A caster's suspension pushes a stack of disc springs forward against a fixed wall inside its fork. You are designing that wall. Datum is the spring rod's axis.

The fork's two cheeks are steel plates with inner faces 70 mm either side of the axis; at the wall their upper edge lies 70 mm above it, and their lower edge slopes from 88 mm below it at the rear face to 77 mm at the front face. The fork's crown ends 93 mm behind the wall, so the top is open there. The springs bear on the rear face with a rim of 125 mm diameter, at up to 90 kN. The 63 mm rod passes through, slides, and tilts by a fraction of a degree. On rebound a plate of 90 mm diameter on the rod's end comes up against the front face with 7 kN. The cheeks carry the load away. Floor dust and grease; 80 a year.

The wall is a short beam between two cheeks with a hole in its middle. A square plate, 140 x 140 mm, fills the fork from cheek to cheek. It reaches from the cheeks' upper edge to 7 to 18 mm above their sloping lower edge, which gives 140 mm of weld on each side.

Half the spring load, 45 kN, acts on average 40 mm from the axis and so 30 mm from a cheek. That makes 1.36 kN m at the middle, where a 66 mm hole leaves 74 mm of width. At 25 mm thick the stress is 176 MPa, about half of what S355 yields at; at 20 mm it would be 275.

The hole gives the rod 1.5 mm all round, enough for its tilt, and still leaves a 12 mm wide ring for the rebound plate. Outline and hole come from one laser cut, with no machining: the springs bear on the plate's rolled face.

The part in build123d (millimetres):

```python
"""Spring abutment."""

from build123d import *

FORK_GAP = 140
ROD_D = 63
ABUTMENT_T = 25
BASE = (Align.CENTER, Align.CENTER, Align.MIN)


def drill(d, places, depth=None, plane=Plane.XY):
    """Holes square to a plane: right through, or from the plane down to a depth."""
    with BuildSketch(plane) as holes:
        with Locations(*places):
            Circle(d / 2)
    extrude(holes.sketch, amount=-(depth or 60), both=depth is None, mode=Mode.SUBTRACT)


with BuildPart() as plate:
    Box(FORK_GAP, FORK_GAP, ABUTMENT_T, align=BASE)
    drill(ROD_D + 3, [(0, 0)])

result = plate.part
```
